Needed: 10,000 seals a year for a pneumatic piston that runs in a greased 12 mm bore at up to 1.2 m/s, with 2.5 to 8 bar on one side and none on the other. The groove is 7 mm in diameter and 3.8 mm long, between an 11 mm land on the unpressurised side and an 8.8 mm collar on the pressure side, over which the seal has to be fitted. A strip of the bore's wall is a polyurethane band that may lie slightly off the true circle, and drag must stay low because the whole thrust at 6 bar is only 68 N.

Low drag at low pressure and a tight seal at 8 bar call for a U-cup: the air itself spreads the lips. It is moulded in polyurethane, which resists wear and stretches enough for the collar. The inner lip has to open from 6.6 to 8.8 mm, or by a third.

As moulded, the outer lip stands at 12.5 mm, 0.25 mm proud of the bore on each side, and the inner one 0.2 mm under the groove's floor. Together that is 15% of the seal's height, enough to seal before pressure builds up and to follow a band that isn't quite round. Each lip is 0.7 mm thick at its end.

The heel is 1.6 mm thick and starts at 11.8 mm in diameter, so its end face clears the bore. At 3.4 mm the seal has 0.4 mm of room in its groove. The mould parts at the lips' ends and the gate is on the heel, so no seam crosses a sealing face.

CAD program (FreeCAD, mm):

```python
"""Lip seal."""

import FreeCAD as App
import Part
from FreeCAD import Vector

BORE = 12
SEAL_SEAT_D = 7
SEAL_D, SEAL_L, SEAL_HEEL, SEAL_LIP, SEAL_ROOT, SEAL_OVER, SEAL_UNDER = 11.8, 3.4, 1.6, 0.7, 0.8, 0.25, 0.2  # squeezed 15%


def turned(points):
    """The half section (x, radius) of a round piece, revolved about X."""
    corners = [Vector(x, radius, 0) for x, radius in points]
    half = Part.Face(Part.makePolygon(corners + corners[:1]))
    return half.revolve(Vector(0, 0, 0), Vector(1, 0, 0), 360)


def seal_profile():
    """A U-cup as moulded, heel at x = 0: both lips stand proud of what they press on."""
    inner, outer = SEAL_SEAT_D / 2, SEAL_D / 2
    low, high, middle = inner - SEAL_UNDER, BORE / 2 + SEAL_OVER, (inner + outer) / 2
    return [
        (0, inner), (0, outer), (SEAL_L, high), (SEAL_L, high - SEAL_LIP), (SEAL_HEEL, middle + SEAL_ROOT / 2),
        (SEAL_HEEL, middle - SEAL_ROOT / 2), (SEAL_L, low + SEAL_LIP), (SEAL_L, low),
    ]


seal = turned(seal_profile())

result = seal
Part.show(result)
```
